In the head of a digging boom, a tensioning screw passes from a dusty pocket into the space where gears run. The opening round it has to be shut against fine basalt dust, yet the screw must still turn when the belt is tightened.

- The screw is M4. Its axis lies 3 mm above the boom's side plate.
- It leaves the pocket through a wall opening 5.5 mm high from the side plate. The opening reaches 6 mm to one side of the screw and 2.5 mm to the other.
- Behind that wall, 7 mm away, stands a metal plate that the screw's end rests on. It is 10 mm high.
- The wall is put in place last and slides 3.5 mm sideways into position.
- One rover has two such screws. Two rovers are built a year.

The seal has to fill a 7 mm gap, grip a thread that turns now and then, and let a wall slide across it. Felt does all three and holds dust in its fibres.

I use two layers of 4 mm in each gap. Together they are 8 mm thick and are squeezed by 1 mm, so they press on both the wall and the plate. That makes four pads a rover, cut by laser.

Each pad is 20 mm wide and 10 mm high. It stands on the side plate, is as high as the metal plate behind it, and laps the opening by at least 4 mm at the sides and 4.5 mm above. The hole is 3.5 mm, so it closes on the M4 thread. It sits 3 mm above the lower edge, where the screw runs.

The model, in OpenSCAD:

```openscad
// Jack pad. y counts from the boom's middle plane, so the side plate's face, on which the pad stands, is at y = 34.

$fn = 96;

eps = 0.01;

cheek_out = 34;
jack_z = 37;
jack_pad = [20, 10, 4];  // one of the two layers of felt round the screw, squeezed between the pocket's wall and the metal plate
hole_d = 3.5;

module jack_pad() {
    difference() {
        translate([-jack_pad.x / 2, cheek_out, 0])
            cube(jack_pad);
        translate([0, jack_z, -eps])
            cylinder(d = hole_d, h = jack_pad.z + 2 * eps);
    }
}

jack_pad();
```
